A small gearmotor drives a shaft through a 3 mm round belt. Design the motor's pulley; 20 a year. Lengths are from the motor's mounting face.
1. The motor runs at 900 rpm and the other shaft must run at 300. The pulley there carries the belt's centre at a radius of 43.5 mm.
2. The belt runs at 11 mm and pulls with about 20 N.
3. The motor shaft has a diameter of 6 mm and ends at 21 mm. From 9 mm on it has a flat, 0.5 mm deep.
4. A 12 mm boss round the shaft ends at 6 mm.
5. A cover leaves 20 mm round the shaft's axis and closes at 31 mm.
6. The motor gives 0.07 N m, about twice that when stalled.
7. The pulley must come off with a hex key while the motor stays in place.

The speeds ask for a third of the other pulley's radius, so the belt's centre runs at 14.5 mm. The groove is round like the belt. The rim, 31 mm across, stands 1 mm above the belt's centre.

The rim is 8 mm wide and starts at 7 mm, 1 mm clear of the motor's boss. There is no room for a set screw on that side, so the 16 mm hub points outward and ends at 22 mm, in the open where a key reaches it. An M3 screw at 18.5 mm presses on the shaft's flat. Its flat tip is 2 mm across, so a turning shaft pushes it back at most 1 mm beside the screw's axis. At stall it holds 0.14 N m / 1 mm = 140 N, and the hub's 5 mm wall gives it enough thread.

Aluminium is ample for 20 N and quick to turn from bar. Bore and groove are concentric, so the belt's tension stays even. The outer edges of rim and hub and both ends of the bore are chamfered by 0.4 mm, so the rim doesn't cut the belt as it is rolled on.

The part in build123d (millimetres):

```python
"""Small pulley. The belt's centre runs at z = 0, 11 mm from the motor's mounting face; z points toward the motor."""

import math
from typing import NamedTuple
from build123d import *

X = Vector(1, 0, 0)
ABOVE = (Align.CENTER, Align.CENTER, Align.MIN)
PITCH = {2: 0.4, 3: 0.5, 4: 0.7, 5: 0.8, 6: 1, 8: 1.25, 10: 1.5, 15: 1}  # ISO coarse threads, and the fine one of a KM2 bearing nut
LEAD_IN = 0.4
WORM_SHAFT_D = 6
BELT_U = 73
BELT_D = 3
SMALL_R = 14.5
PULLEY_W = 8
PULLEY_LIP = 1
SMALL_HUB_D, SMALL_HUB_U, SMALL_SCREW_U = 16, 84, 80.5
SMALL_HUB = (SMALL_HUB_D, BELT_U - SMALL_HUB_U)


class Drilling(NamedTuple):
    """A hole made from the point at, along a direction. A blind one ends in the drill's point."""
    at: tuple
    along: Vector
    d: float
    depth: float
    blind: bool = False
    tap: bool = False
    ream: bool = False
    sink: float = 0

    @property
    def core(self):
        return round(self.d - PITCH[self.d], 2) if self.tap else self.d

    @property
    def drilled(self):
        """Depth of the drill's full diameter."""
        return self.depth + (3 * PITCH[self.d] if self.tap and self.blind else 0)


def drill(holes):
    for h in holes:
        with Locations(Plane(h.at, z_dir=h.along)):
            Cylinder(h.d / 2, h.depth, align=ABOVE, mode=Mode.SUBTRACT)
            if h.sink:
                Cone(h.sink / 2, h.d / 2, (h.sink - h.d) / 2, align=ABOVE, mode=Mode.SUBTRACT)
            if h.blind:
                Cylinder(h.core / 2, h.drilled, align=ABOVE, mode=Mode.SUBTRACT)
                with Locations((0, 0, h.drilled)):
                    Cone(h.core / 2, 0, h.core / 2 / math.tan(math.radians(59)), align=ABOVE, mode=Mode.SUBTRACT)


def rod(d, z0, z1, at=(0, 0), mode=Mode.ADD):
    with Locations((*at, z0)):
        Cylinder(d / 2, z1 - z0, align=ABOVE, mode=mode)


def bore(d, z0, z1, at=(0, 0)):
    rod(d, z0, z1, at, Mode.SUBTRACT)


def rims(part, *circles):
    """The round edges about the z axis with these (diameter, height)."""
    return [e for e in part.edges().filter_by(GeomType.CIRCLE) for d, z in circles
            if abs(e.radius - d / 2) < 1e-4 and (e.arc_center - Vector(0, 0, z)).length < 1e-4]


SMALL_PULLEY_HOLES = [Drilling((SMALL_HUB_D / 2, 0, BELT_U - SMALL_SCREW_U), -X, 3, SMALL_HUB_D / 2 - 1, tap=True)]
radius = SMALL_R
hub = SMALL_HUB
hole = WORM_SHAFT_D
holes = SMALL_PULLEY_HOLES

rim, start = 2 * (radius + PULLEY_LIP), hub[1]
with BuildPart() as wheel:
    rod(rim, -PULLEY_W / 2, PULLEY_W / 2)
    rod(*hub, 0)
    bore(hole, start, PULLEY_W / 2)
    chamfer(rims(wheel, (rim, -PULLEY_W / 2), (rim, PULLEY_W / 2), hub, (hole, start), (hole, PULLEY_W / 2)), LEAD_IN)
    with BuildSketch(Plane.XZ):
        with Locations((radius, 0)):
            Circle(BELT_D / 2)
            Rectangle(BELT_D, BELT_D, align=(Align.MIN, Align.CENTER))
    revolve(axis=Axis.Z, mode=Mode.SUBTRACT)
    drill(holes)

result = wheel.part
```
